A spring balancer has a cast barrel with a 12 mm thick end wall. Your part closes the hole in that wall and holds the guide rod on the barrel's axis.

From the wall's outer face, inward positive:
- The hole is Ø40, right through to 12. Four M6 threads go through the wall on Ø57, at 45° to the cross axes.
- Two M10 jack screws stand on Ø104; their Ø16 heads need room.
- The rod is hardened, Ø13.94. It passes through your part and reaches 258 mm beyond the wall's inner face. Its tip may carry 100 N sideways.
- A piston can come down flat on the wall's inner face, so nothing may stand proud there.

The rod must not work loose in years of three-shift use. We need 300 a year; the inside is greased.

Holding the rod square is the real task. I press it into a Ø13.9 bore, 0.04 tight, over the part's whole length of 16 mm, less a 0.5 mm chamfer at each end. The 100 N at the tip acts 268 mm from the bore's middle and makes about 27 Nm, and over the 15 mm that grip the bore's edge sees 6 × 26,800 / (14 × 15²) = 51 MPa. The press itself loads the bore far more: 210,000 × 0.04 / 14 = 600 MPa, about twice the yield of C45, so a thin ring round the bore gives. The steel outside it stays elastic and still grips the rod with over 200 MPa, so the 51 MPa doesn't open the joint. A plain turned part gives bore and spigot in one clamping, so the rod stays on the barrel's axis.

The spigot is Ø39.95 for the Ø40 hole and 10 long. One of 12 would end flush with the wall's inner face only where the wall is a full 12. The wall is cast and can come out nearly 1 mm thinner, and a 12 mm spigot would then stand proud by as much, in the piston's way. At 10 mm it still ends 1 mm inside the thinnest wall.

Outside, a flange of Ø72 by 6 takes four M6 screws in 6.6 mm holes on Ø57. Their Ø10 heads sit fully on it, and its edge stays 8 mm away from the jack screws' heads.

The model, in CadQuery:

```python
"""Rear plug. z runs inward along the barrel's axis; the wall's outer face lies at z = -174."""

import cadquery as cq

CLEAR = {3: 3.4, 4: 4.5, 5: 5.5, 6: 6.6, 8: 9, 10: 11, 12: 13.5}
LEAD = 0.5  # lead-in chamfer of every spigot, shaft and seat
SLIP = 0.05
TIGHT = 0.04
RUN = 0.06

GUIDE_BUSH_BORE = 14
BARREL_REAR = -174
BARREL_END_T = 12
REAR_PLUG_D = 40
REAR_PLUG_CAP = 72
REAR_PLUG_T = 6
REAR_PLUG_SPIGOT_L = BARREL_END_T - 2  # the cast wall can come out nearly 1 thinner, and the piston lands on it
REAR_PLUG_PCD = 57

cap = (
    cq.Workplane("XY", origin=(0, 0, BARREL_REAR - REAR_PLUG_T))
    .circle(REAR_PLUG_CAP / 2)
    .extrude(REAR_PLUG_T)
    .edges("%CIRCLE")
    .chamfer(LEAD)
)

result = (
    cap.faces(">Z").workplane()
    .circle((REAR_PLUG_D - SLIP) / 2)
    .extrude(REAR_PLUG_SPIGOT_L)
    .faces(">Z").edges()
    .chamfer(LEAD)
    .faces(">Z").workplane()
    .hole(GUIDE_BUSH_BORE - TIGHT - RUN)
    .edges("%CIRCLE").edges(cq.selectors.RadiusNthSelector(0))
    .chamfer(LEAD)
    .faces("<Z").workplane()
    .polarArray(REAR_PLUG_PCD / 2, 45, 360, 4)
    .hole(CLEAR[6], REAR_PLUG_T)
)
```
